- Upright steering post of an aircraft's nose wheel.
- Datum: the fork's pivot axis, across the post; heights are upward from it.
- Fork: two arms with 12.4 between them, on a 5 mm sleeve that turns in the post. Their front ends reach 39 up, just ahead of it. The 37.5 radius tyre has its axle 48 from the pivot and swings from 25° to 62° behind vertical.
- A collar is pinned on at 117 with a 3 mm cross pin. It carries the spring unit, and takes the upward thrust through a loose sleeve.
- Two plain bushes, 14.06 bore, at 152 to 164 and 218 to 230. Collar and sleeve go on from the top.
- Steering lever: 10 mm bore, from 230.2 to 238.2, held by an M4 set screw from behind.
- A hard landing bends the post with about 94 N m at the lower bush.
- 150 a year, outdoors.

Bending decides the material. A 14 mm bar has a section modulus of 269 mm³, so 94 N m gives 350 MPa. 6061 would yield at about 275; 7075-T6 holds to nearly 500.

I keep the bright bar's own surface through both bushes and the collar. There is no shoulder, because the collar takes the thrust, and so collar and sleeve slide on from the top. Only the ends are turned.

The foot is 12 in diameter for 42 mm, which fits between the fork arms, and an 8 mm taper leads up to full size. It ends 5.5 below the pivot, which keeps more than 2 mm from the tyre through the whole swing. The pivot hole is reamed to 5 and the collar's to 3.

At the top a 9.96 stem enters the lever. A small milled flat faces aft under the set screw, so steering torque can't slip the lever round. The part is anodised.

The part in OpenSCAD (millimetres):

```openscad
// Strut. It stands on z = 0, which is 5.5 below the pivot; x runs aft. PIVOT_Z, LUG_Z, BLOCK_Z, TILLER_Z and STRUT_FOOT are heights above the ground.

$fn = 96;

STRUT_D = 14;
STEM_D = 10;
FOOT_D = 12;
FOOT_LONG = 42;
FOOT_TAPER = 8;
BLOCK_Z = [234, 292];
BLOCK_HIGH = 18;
BUSH = [16, 12, 22, 1];  // outside, length, flange, its thickness
TILLER_T = 8;
TILLER_Z = BLOCK_Z[1] + BLOCK_HIGH + BUSH[3] + 0.2;
PIVOT_Z = 81;
LUG_Z = 198;
PIN_D = 3;
SLEEVE_D = 5;
STRUT_FOOT = PIVOT_Z - 5.5;
STEM_FLAT = 4.5;
STEM_FLAT_WIDE = 5;
EDGE = 0.5;  // chamfer

STRUT_TOP = TILLER_Z - STRUT_FOOT;
STEM_TOP = STRUT_TOP + TILLER_T;
STEM_R = (STEM_D - 0.04) / 2;

// The half section, [radius, z].
STRUT_PROFILE = [
    [0, 0],
    [FOOT_D / 2 - EDGE, 0],
    [FOOT_D / 2, EDGE],
    [FOOT_D / 2, FOOT_LONG],
    [STRUT_D / 2, FOOT_LONG + FOOT_TAPER],
    [STRUT_D / 2, STRUT_TOP - EDGE],
    [STRUT_D / 2 - EDGE, STRUT_TOP],
    [STEM_R, STRUT_TOP],
    [STEM_R, STEM_TOP - EDGE],
    [STEM_R - EDGE, STEM_TOP],
    [0, STEM_TOP]
];

// A hole along y, right through a turned piece.
module cross_hole(z, diameter, outside) {
    translate([0, 0, z])
        rotate([90, 0, 0])
            cylinder(d = diameter, h = outside + 4, center = true);
}

module strut() {
    difference() {
        rotate_extrude() polygon(STRUT_PROFILE);

        cross_hole(PIVOT_Z - STRUT_FOOT, SLEEVE_D, FOOT_D);
        cross_hole(LUG_Z - STRUT_FOOT, PIN_D, STRUT_D);

        // for the set screw, which comes from behind
        translate([STEM_FLAT, -STEM_D / 2, STRUT_TOP + TILLER_T / 2 - STEM_FLAT_WIDE / 2])
            cube([2, STEM_D, STEM_FLAT_WIDE]);
    }
}

strut();
```
